- Stands between the two frame plates of a drone, right over a landing leg, and passes the leg's moment into both.
- The plates' inner faces are 64 mm apart. Datum: middle of the brace on the lower plate; x across the drone.
- From below: four M5 screws at (±21, ±26) come through the leg's socket and the lower plate.
- From above: four M5 screws at (±21, ±7.5) through the upper plate.
- Worst load: 320 N along x at the foot, 639 mm under the lower plate.
- An 8 mm hose and two 3 mm leads run past along y, about 35 mm up.
- At one corner of the drone a 3 mm lead in a bush rises through a 10 mm hole at (0, 9). The same part should serve all four corners.
- 4,000 a year.

A leg pushed sideways twists about y, so the material belongs in an upright web along x. With a foot and a head for the screws that makes an I-section. It is extruded, so a saw cut of 56 mm and a drilling jig finish it.

The moment is 320 × 639 = 204 N m. Each lower screw pulls with 204 / (2 × 0.042) = 2.4 kN, 24.5 mm out from the web. That bends the foot, which is therefore 9.5 mm thick at the web and thins to 6 mm at its edge. Over half its length, 28 mm, it sees about 140 MPa, and 150 beside the 10 mm hole, well under the yield of 6061-T6.

The 3 mm web passes about 3 kN between the plates. A 22 mm hole lets hose and leads through and leaves 34 mm of web, or 30 MPa of shear.

The head needs only 25 × 6 mm for its narrower pattern. All screws go into tapped holes, so no nut has to be held between the plates. Every brace has the 10 mm hole.

CAD program (CadQuery, mm):

```python
"""Leg brace."""

import cadquery as cq

ROOT_H = 64
SOCKET_XS = (120, 162)
SOCKET_SCREW_Y = 26
BRACE_X, BRACE_L, BRACE_WEB, BRACE_FOOT, BRACE_FOOT_T, BRACE_HEAD, BRACE_HEAD_T, BRACE_SCREW_Y = sum(SOCKET_XS) / 2, 56, 3, 63, (6, 9.5), 25, 6, 7.5
BRACE_WAY, BRACE_WAY_Z = 22, 35  # passes the arm's hose and throttle leads
COMPASS_WAY = 10
COMPASS_WAY_Y = 9


def both_sides(half):
    """An outline from its right half."""
    return [*half, *((-x, y) for x, y in reversed(half))]


BRACE_SCREWS, FOOT_SCREWS = ([(x - BRACE_X, s * y) for x in SOCKET_XS for s in (-1, 1)] for y in (BRACE_SCREW_Y, SOCKET_SCREW_Y))


def brace_section():
    """An I beam, whose wide foot thickens toward the web."""
    web, (toe, heel) = BRACE_WEB / 2, BRACE_FOOT_T
    return cq.Workplane("YZ").polyline(both_sides([(BRACE_FOOT / 2, 0), (BRACE_FOOT / 2, toe), (web, heel), (web, ROOT_H - BRACE_HEAD_T), (BRACE_HEAD / 2, ROOT_H - BRACE_HEAD_T), (BRACE_HEAD / 2, ROOT_H)])).close()


def make_leg_brace():
    bottom = cq.Workplane("XY")
    top = cq.Workplane("XY", origin=(0, 0, ROOT_H))
    side = cq.Workplane("XZ", origin=(0, 0, BRACE_WAY_Z))
    return (
        brace_section()
        .extrude(BRACE_L / 2, both=True)
        .edges("|X")
        .filter(lambda e: abs(e.Center().y) < BRACE_WEB)
        .fillet(2)
        .copyWorkplane(bottom)
        .pushPoints(FOOT_SCREWS)
        .circle(5 / 2)
        .cutBlind(ROOT_H / 2)
        .copyWorkplane(top)
        .pushPoints(BRACE_SCREWS)
        .circle(5 / 2)
        .cutBlind(-ROOT_H / 2)
        .copyWorkplane(side)
        .circle(BRACE_WAY / 2)
        .cutBlind(BRACE_WEB, both=True)
        .copyWorkplane(bottom)
        .pushPoints([(0, COMPASS_WAY_Y)])
        .circle(COMPASS_WAY / 2)
        .cutBlind(ROOT_H / 4)
    )


result = make_leg_brace()
```
